A long electrical cabinet lies under a conveyor. This part forms its floor, its back wall and the lower border of its open door side. Positions are from the cabinet's middle: x toward the back wall, y lengthwise, z up.

- Outside: 525 deep, 543.4 high. The end plates leave 1525.5 between them.
- The lid comes 25 down the back wall.
- The cabinet rests on two beams, 1397 apart. M8 threads: x -187.5 and 152.5, y -743.5 and 742.5, with 3 mm of welding tolerance.
- A 1400 x 440 equipment plate goes in through the door side, centred in height. It hangs 12 in from the back wall's outer face on M6 standoffs at y ±670, z ±200, each needing an 8.7 hole.
- Door frames: M5 press nuts (6.4 holes) at z -234, y 0, ±650.6 and ±740.6.
- Load: 1900 N in all, spread lengthwise.
- Dry hall. 40 a year.

The floor, back wall and door border can be one sheet with two bends, which leaves fewer seams to weld. DC01 bends well, and powder coating is enough in a dry hall. I use 2.28 mm.

The cabinet spans 1397 between its beams, and the 518 high back wall is the girder. The moment is 1900 x 1397 / 8 = 332 N m. The wall alone has about 102,000 mm³, so the stress is 3 MPa.

The door border is 50 high. It holds the press nuts, and its edge ends at z -221.7. The equipment plate's lower edge is at -220, so the plate passes straight in. A higher border would block it.

The floor's four holes are 15 mm, which gives the M8 screws 3.5 of float on the welded beams. The back wall stops 25 below the top and meets the lid's fold edge to edge, on a flat face that is easy to weld.

The model, in CadQuery:

```python
"""Cabinet shell."""

import cadquery as cq

SIDES = (-1, 1)
CORNERS = [(sx, sy) for sy in SIDES for sx in SIDES]
STANDOFF_D, CLINCH_D = 8.7, 6.4  # holes for self-clinching standoffs M6 and nuts M5
FLOAT_D = 15
TUBE = 101.6
SILL = 120
SILL_TOP = SILL + TUBE
DOOR_GAP = 1.7
CABINET_X, CABINET_Y, CABINET_TOP = (-675, -150), (-740, 795), 765
CABINET_T, CABINET_END_T, CABINET_LIP, CABINET_FOLD = 2.28, 4.76, 50, 25
CABINET_SIZE = (CABINET_X[1] - CABINET_X[0], CABINET_Y[1] - CABINET_Y[0] - 2 * CABINET_END_T, CABINET_TOP - SILL_TOP)
CABINET_AT = (sum(CABINET_X) / 2, sum(CABINET_Y) / 2)
CABINET_BOLTS = [(x, y) for y in (-716, 770) for x in (-600, -260)]
CABINET_HINGE = (622, 180)
STILE_HOLE = (45, 234)
STILE_W = (CABINET_Y[1] - CABINET_Y[0]) / 2 - CABINET_HINGE[0] - DOOR_GAP
STILE_Y = (CABINET_Y[1] - CABINET_Y[0] - STILE_W) / 2
STILE_FIXINGS = [(s * STILE_Y + j * STILE_HOLE[0], k * STILE_HOLE[1]) for s in SIDES for j, k in CORNERS]
MULLION_FIXINGS = [(0, s * STILE_HOLE[1]) for s in SIDES]
GEAR_FIXINGS = (670, 200)


def four(x, y):
    return [(sx * x, sy * y) for sx, sy in CORNERS]


w, length, h = (s / 2 for s in CABINET_SIZE)
t = CABINET_T
r = 2.5 + t  # outside of the bends

shell = (
    cq.Workplane("XZ")
    .moveTo(-w, CABINET_LIP - h)
    .lineTo(-w, r - h)
    .tangentArcPoint((r - w, -h), relative=False)
    .lineTo(w - r, -h)
    .tangentArcPoint((w, r - h), relative=False)
    .lineTo(w, h - CABINET_FOLD)
    .lineTo(w - t, h - CABINET_FOLD)
    .lineTo(w - t, r - h)
    .tangentArcPoint((w - r, t - h), relative=False)
    .lineTo(r - w, t - h)
    .tangentArcPoint((t - w, r - h), relative=False)
    .lineTo(t - w, CABINET_LIP - h)
    .close()
    .extrude(length, both=True)
)

lip_holes = (
    cq.Workplane("YZ", origin=(-w, 0, 0))
    .pushPoints([(y, z) for y, z in STILE_FIXINGS + MULLION_FIXINGS if z < 0])
    .circle(CLINCH_D / 2)
    .extrude(t)
)
gear_holes = (
    cq.Workplane("YZ", origin=(w - t, 0, 0))
    .pushPoints(four(*GEAR_FIXINGS))
    .circle(STANDOFF_D / 2)
    .extrude(t)
)
bolt_holes = (
    cq.Workplane("XY", origin=(0, 0, -h))
    .pushPoints([(x - CABINET_AT[0], y - CABINET_AT[1]) for x, y in CABINET_BOLTS])
    .circle(FLOAT_D / 2)
    .extrude(t)
)

result = shell.cut(lip_holes).cut(gear_holes).cut(bolt_holes)
```
